- Couples a hanging tool mast to the swivel shaft above it, so that the tool can be taken off.
- Datum: the shaft's lower end, upward positive.
- Shaft: 49.9 mm in diameter, free from 0 to +60 mm, where a stop arm begins. Air tubes run down its 30 mm bore, and on through a 40 mm hole in the mast's top plate. M8 threads pass through both its walls at +15 and +45 mm.
- Below the datum lies the mast's level top plate, 10 mm thick. The socket stays on it for good.
- Upright brake plates stand 45 mm from the axis, on the two sides where the screws enter.
- Load: 104 kg hanging, 250 N m of tilt, and 260 N m of twist when the tool meets its stop.
- One per machine, 60 a year.

The joint has to take tilt by its fit and twist by its screws. A sleeve over the whole free length, 60 mm, gives the tilt its longest base. The 50 mm bore leaves 0.1 mm on the shaft.

The outside is a 60 mm square, so the block is sawn from S355 bar. Flat sides seat the screw heads and washers squarely, and they lie along the top plate for a straight weld. The wall is 5 mm at its thinnest, just where the screws pass. Heads and washers reach 37 mm from the axis, inside the brake plates.

Four M8 screws enter from two sides. They are 16 mm long: on 1.6 mm washers they end 15.6 mm from the axis, 0.6 mm short of the shaft's bore. Longer ones would press into the air tubes. The twist puts 260 / (4 x 0.025) = 2.6 kN on each, about 79 MPa at the thread's root. Their holes are only 8.4 mm, so all four take up the twist early. Bore and holes are made after welding, in line. The holes are drilled, but the bore is finished with a boring bar: a drill cuts too wide for this fit, and its point would run into the top plate.

The model, in CadQuery:

```python
"""Mast socket."""

import cadquery as cq

SOCKET_H = 60
SOCKET_SCREWS = (15, 45)

result = (
    cq.Workplane("XY")
    .box(60, 60, SOCKET_H, centered=(True, True, False))
    .faces(">Z")
    .workplane()
    .hole(50)
    .faces("<Y")
    .workplane(origin=(0, 0, 0))
    .pushPoints([(0, z) for z in SOCKET_SCREWS])
    .hole(8.4)
)
```
